We need a housing that joins a stepper motor to the end of a linear stage and encloses the shaft coupling. Datum: shaft axis and the stage's end face, y = 0; the motor's adapter plate sits at y = −52.

Both neighbours have a 26.96 mm spigot, 2 mm high, and clearance holes for M4 at (±22.5, ±8.5). The coupling is 22 mm across and lies from y = −46 to −13. Its two clamp screws, at y = −41 and −18, face up, 6.5 mm to one side of the axis. Which side depends on how it was put in. A 2 mm key must reach them. The stage's deck is 16 mm above the axis; stay at or below it.

A cable tie mount goes underneath at x = 20, y = −26, on one M3 screw. The motor weighs 1 kg and gives up to 0.89 N m. Forty a year.

What matters here is that both spigots share one axis. A single 27 mm bore, cut through in one pass, takes both and leaves 2.5 mm round the coupling. The piece is milled from 6061 bar.

The block is 58 mm wide, 37 mm high and 52 mm long, with its top level with the deck. That leaves 2.5 mm of metal over the bore and room beside it for four M4 threads in each end, 10.5 mm deep. The motor's 0.89 N m is light work for them.

Four 10 mm holes in the top open into the bore, two at each clamp screw, 7.8 mm either side of the axis. The coupling can therefore go in either way round. A screw lies at most 2.4 mm off its hole's centre, so a 2 mm key still passes. An M3 thread underneath, 7 mm deep, takes the tie mount.

The model, in OpenSCAD:

```openscad
// Coupling housing: y = 0 on the stage's end face, z = 0 lies 29 mm below the shaft axis.

$fn = 96;

SIDES = [-1, 1];
PITCH_M3 = 0.5;
PITCH_M4 = 0.7;
LEAD_IN = 0.4;  // chamfer of pilots and seats
DRILL_POINT = 140;

AXIS_Z = 29;
DECK_Z = 45;
HOUSING_W = 58;
HOUSING_L = 52;
HOUSING_Z = 8;
HOUSING_R = 1;
HOUSING_BORE = 27;
HOUSING_BOLTS = [for (i = SIDES, k = SIDES) [i * 22.5, AXIS_Z + k * 8.5]];
ACCESS_X = 7.8;
ACCESS_Y = [-16.5, -39];
ACCESS_D = 10;
ACCESS_DEPTH = 13;
ANCHOR_AT = [20, -26, HOUSING_Z];

eps = 0.01;

// Tapped hole with its mouth at the origin, going up z: thread, pilot and drill point.
module tapped(d, depth, pitch) {
    drill_r = (d - pitch) / 2;
    drill_depth = depth + 3 * pitch;
    tip = drill_r / tan(DRILL_POINT / 2);
    rotate_extrude()
        polygon([
            [0, -eps], [d / 2, -eps], [d / 2, depth],
            [drill_r, depth], [drill_r, drill_depth], [0, drill_depth + tip]
        ]);
}

module body() {
    rotate([90, 0, 0])
        linear_extrude(HOUSING_L)
            translate([0, (DECK_Z + HOUSING_Z) / 2])
                offset(r = HOUSING_R)
                    square([HOUSING_W - 2 * HOUSING_R, DECK_Z - HOUSING_Z - 2 * HOUSING_R], center = true);
}

// Shaft bore, chamfered at both ends.
module bore() {
    r = HOUSING_BORE / 2;
    translate([0, 0, AXIS_Z])
        rotate([90, 0, 0])
            rotate_extrude()
                polygon([
                    [0, -eps], [r + LEAD_IN + eps, -eps], [r, LEAD_IN],
                    [r, HOUSING_L - LEAD_IN], [r + LEAD_IN + eps, HOUSING_L + eps], [0, HOUSING_L + eps]
                ]);
}

difference() {
    body();
    bore();

    // access holes from the deck
    for (y = ACCESS_Y, s = SIDES)
        translate([s * ACCESS_X, y, DECK_Z - ACCESS_DEPTH])
            cylinder(d = ACCESS_D, h = ACCESS_DEPTH + eps);

    // M4 bolts in both end faces
    for (b = HOUSING_BOLTS) {
        translate([b[0], 0, b[1]])
            rotate([90, 0, 0])
                tapped(4, 10.5, PITCH_M4);
        translate([b[0], -HOUSING_L, b[1]])
            rotate([-90, 0, 0])
                tapped(4, 10.5, PITCH_M4);
    }

    // M3 anchor in the underside
    translate(ANCHOR_AT)
        tapped(3, 7, PITCH_M3);
}
```
